The drive wheels of a classroom robot need a rim that pupils can push on and pull off by hand. Distances count from the middle of the tread, outward positive, in mm.

Shaft: acetal, 5.4 across, 3.7 over two flats. The flats run from -15.6 to the shaft's end at -7.6.

Gearbox: its face is at -16.6. Screw heads reach -14.2, between 19 and 25 from the axis. A peg reaches -14.6, between 9 and 13.5 from the axis.

Tyre: rubber, 66 across and 26 wide. Its two beads lie between 9.2 and 11.8 on either side of the middle, have a bore of 46.4 as moulded, and should be stretched about 4%. Nothing else holds the tyre.

The wheel carries 3.5 N, passes 0.08 N m at stall, and gets knocked against walls and table legs. Yearly need: 10,000.

Ten thousand a year and a shape with spokes, hub and tyre seat call for a moulding, in ABS for its toughness. The bead seats are 48.4 mm across, which stretches the beads by 4%. Lips of 51 mm and a low rib beside each seat keep them in place. These are undercuts, so two side slides form the outside.

The hub starts at -15.6 mm, 1 mm clear of the gearbox, and takes the full length of the flats. A full press fit would be too tight for hands. Only four crush ribs, set 3.6 mm apart across the flats, and two narrow lands of 5.35 mm bore touch the shaft. I expect about 50 N to push on or pull off, to be tested.

Five tapered spokes join the hub to a barrel with walls of 1.2 mm and up. A rib behind each spoke stiffens it. Behind the face, the inside corners between walls and along the ribs' roots are rounded by 0.75 mm or more so that a knock finds no notch there. The ten corners where the spokes' flanks run into the barrel's ledge are rounded by 0.75 mm too, because a knock could start a crack in them if they were sharp.

CAD program (build123d, mm):

```python
"""Rim."""

from math import cos, pi, radians, sin, tan
from build123d import *

DRIVE_Y = 57.5  # middle of each gearbox
WHEEL_Y = 83.5  # middle of each tread
DRAFT, PIN_DRAFT = 1, 0.6
PRESS = 0.05
SHAFT_D = 5.4
SHAFT_FLATS = 3.7
SHAFT_L = 36.8
SHAFT_FLAT_L = 8
WHEEL_W = 26
LIP_R, LIP_T = 25.5, 1.2
SEAT_R, RIB_R, RIB_Z = 24.2, 25.2, 9.2  # under the tyre
BARREL_R, MOUTH_R, LEDGE_R, LEDGE_Z, SPIDER_Z = 22.6, 23.1, 20.8, 8.6, 7
SPOKES, SPOKE_ROOT, SPOKE_TIP, SPOKE_Z, CROTCH_R = 5, 10, 6, (11.2, 9.6), 2.5
DISH_R, DISH_FLOOR_R, DISH_Z, CAP_R, CAP_Z, RIM_WALL = 8.3, 7.3, 8, 4.8, 10.8, 1.8
NUB_D, NUB_H, NUB_R = 1.4, 1, 6.1
HUB_D, HUB_BORE, HUB_GRIP, GRIP_RIB = 8.2, 5.5, 3.6, 0.8  # only four crush ribs and two lands grip the shaft: on and off with about 50 N
SPOKE_RIB, SPOKE_RIB_H, SPOKE_BLEND = 1.2, 5, 4  # each spoke's back runs flush into the ledge
RIM_FILLET, RIB_FILLET = 0.9, 0.75  # inside corners behind the face: between walls, and along the ribs' roots and the spokes' ends
HUB_END = DRIVE_Y + SHAFT_L / 2 - SHAFT_FLAT_L - WHEEL_Y
UP = (Align.CENTER, Align.CENTER, Align.MIN)


def outline(corners, plane=Plane.XY):
    """A closed outline through (x, y) or (x, y, radius)."""
    with BuildSketch() as shape:
        with BuildLine():
            Polyline(*[corner[:2] for corner in corners], close=True)
        make_face()
        for x, y, *radius in corners:
            if radius:
                fillet(shape.vertices().sort_by_distance((x, y, 0))[0], radius[0])
    return plane * shape.sketch


def rim_window():
    """The opening between the spoke on +x and the next one."""
    step = 2 * pi / SPOKES
    root = (SPOKE_ROOT / 2 / tan(step / 2) + 1, SPOKE_ROOT / 2 + tan(step / 2))
    reach = BARREL_R + 4
    tip = (reach, SPOKE_TIP / 2 + (SPOKE_TIP / 2 - root[1]) * (reach - BARREL_R) / (BARREL_R - root[0]))
    far = (1.3 * reach * cos(step / 2), 1.3 * reach * sin(step / 2))
    next_tip = (tip[0] * cos(step) + tip[1] * sin(step), tip[0] * sin(step) - tip[1] * cos(step))
    return outline([(*root, CROTCH_R), tip, far, next_tip])


side, lip = WHEEL_W / 2, WHEEL_W / 2 - LIP_T
flange = [(SEAT_R, RIB_Z - 1.3), (RIB_R, RIB_Z - 1.1), (RIB_R, RIB_Z - 0.1), (SEAT_R, RIB_Z), (SEAT_R, lip), (LIP_R, lip + 0.05), (LIP_R, side, 0.4)]
barrel = [*flange, (MOUTH_R, side, 0.4), (BARREL_R, LEDGE_Z), (LEDGE_R + 0.3, LEDGE_Z), (LEDGE_R + 0.3, SPIDER_Z), (BARREL_R - 0.2, SPIDER_Z, RIM_FILLET), (MOUTH_R - 0.1, -side),  # the spider forms the ledge's inner edge
          (LIP_R, -side), *[(r, -z) for r, z in flange[-2::-1]]]
hub_top = HUB_D / 2 + (DISH_Z - HUB_END) * tan(radians(DRAFT / 2))
spider = [(0, HUB_END), (HUB_D / 2, HUB_END), (hub_top + 0.05, DISH_Z - RIM_WALL, RIM_FILLET), (DISH_R + 0.4, DISH_Z - RIM_WALL, RIM_FILLET + RIM_WALL / 2), (DISH_R + 1.6, SPOKE_Z[0] - 2.6, RIM_FILLET),
          (LEDGE_R - 0.5, SPIDER_Z, SPOKE_BLEND), (BARREL_R + 0.5, SPIDER_Z), (BARREL_R + 0.5, SPOKE_Z[1]), (DISH_R, SPOKE_Z[0], 0.6), (DISH_FLOOR_R, DISH_Z), (CAP_R + 0.1, DISH_Z), (CAP_R, CAP_Z, 0.8), (0, CAP_Z)]
rib = [(DISH_R - 4.5, SPIDER_Z - SPOKE_RIB_H), (BARREL_R + 0.4, SPIDER_Z - SPOKE_RIB_H / 2), (BARREL_R + 0.4, SPIDER_Z + 1), (DISH_R + 1, SPOKE_Z[0] - 2), (DISH_R + 0.5, SPIDER_Z), (DISH_R - 4.5, SPIDER_Z)]
with BuildPart() as spoke_rib:
    extrude(outline(rib, Plane.XZ), amount=SPOKE_RIB, both=True)
    lean = (SPOKE_RIB_H + 4) * tan(radians(DRAFT))
    section = [(-SPOKE_RIB / 2, SPIDER_Z - SPOKE_RIB_H), (SPOKE_RIB / 2, SPIDER_Z - SPOKE_RIB_H), (SPOKE_RIB / 2 + lean, SPIDER_Z + 4), (-SPOKE_RIB / 2 - lean, SPIDER_Z + 4)]
    extrude(outline(section, Plane.YZ), amount=LIP_R, both=True, mode=Mode.INTERSECT)
with BuildPart() as window:
    extrude(rim_window(), amount=LEDGE_Z, dir=(0, 0, 1))
    Cylinder(LEDGE_R, 2 * WHEEL_W, mode=Mode.INTERSECT)
    fillet(window.edges().filter_by(Axis.Z).sort_by(SortBy.DISTANCE)[-2:], RIB_FILLET)  # where the spokes' flanks run into the ledge
    extrude(Plane.XY.offset(LEDGE_Z) * rim_window(), amount=side - LEDGE_Z, dir=(0, 0, 1))  # above the ledge, out to the barrel
with BuildPart() as socket:
    depth = SHAFT_FLAT_L + 0.5
    flat, mouth = SHAFT_FLATS / 2, SHAFT_FLATS / 2 + depth * tan(radians(PIN_DRAFT))
    extrude(outline([(-mouth, HUB_END), (mouth, HUB_END), (flat, HUB_END + depth), (-flat, HUB_END + depth)], Plane.YZ), amount=SHAFT_D, both=True)
    Cylinder(HUB_BORE / 2, 2 * WHEEL_W, mode=Mode.INTERSECT)
with BuildPart() as rim:
    revolve(outline(spider, Plane.XZ), Axis.Z)
    with PolarLocations(0, SPOKES):
        add(window.part, mode=Mode.SUBTRACT)
        add(spoke_rib.part)
    revolve(outline(barrel, Plane.XZ), Axis.Z)
    rib_flanks = rim.faces().filter_by(GeomType.PLANE).filter_by(lambda face: abs(face.normal_at().Z + sin(radians(DRAFT))) < 0.001)
    fillet([root for flank in rib_flanks for root in flank.edges().sort_by(SortBy.LENGTH)[:-1]], RIB_FILLET)  # along hub, spoke and barrel; the longest edge is the crest
    with Locations((0, 0, DISH_Z)), PolarLocations(NUB_R, SPOKES):
        Cylinder(NUB_D / 2, NUB_H, align=UP)
    add(socket.part, mode=Mode.SUBTRACT)
    chamfer([edge for edge in rim.edges().group_by(Axis.Z)[0] if edge.length < 2 * HUB_D], 0.3)
    with Locations((0, 0, HUB_END + 1)), GridLocations(SHAFT_FLATS / 2, HUB_GRIP + GRIP_RIB, 2, 2):
        Cylinder(GRIP_RIB / 2, SHAFT_FLAT_L, align=UP)
    with BuildSketch(Plane.XY.offset(HUB_END + 1)):
        Rectangle(HUB_BORE + GRIP_RIB, GRIP_RIB)
        Circle((SHAFT_D - PRESS) / 2, mode=Mode.SUBTRACT)  # two narrow lands centre the shaft
    extrude(amount=SHAFT_FLAT_L)
    with Locations((0, 0, HUB_END + SHAFT_FLAT_L)):
        Cone(HUB_GRIP / 2, HUB_GRIP / 2 - 0.2, CAP_Z - RIM_WALL - HUB_END - SHAFT_FLAT_L, align=UP, mode=Mode.SUBTRACT)

result = rim.part
```
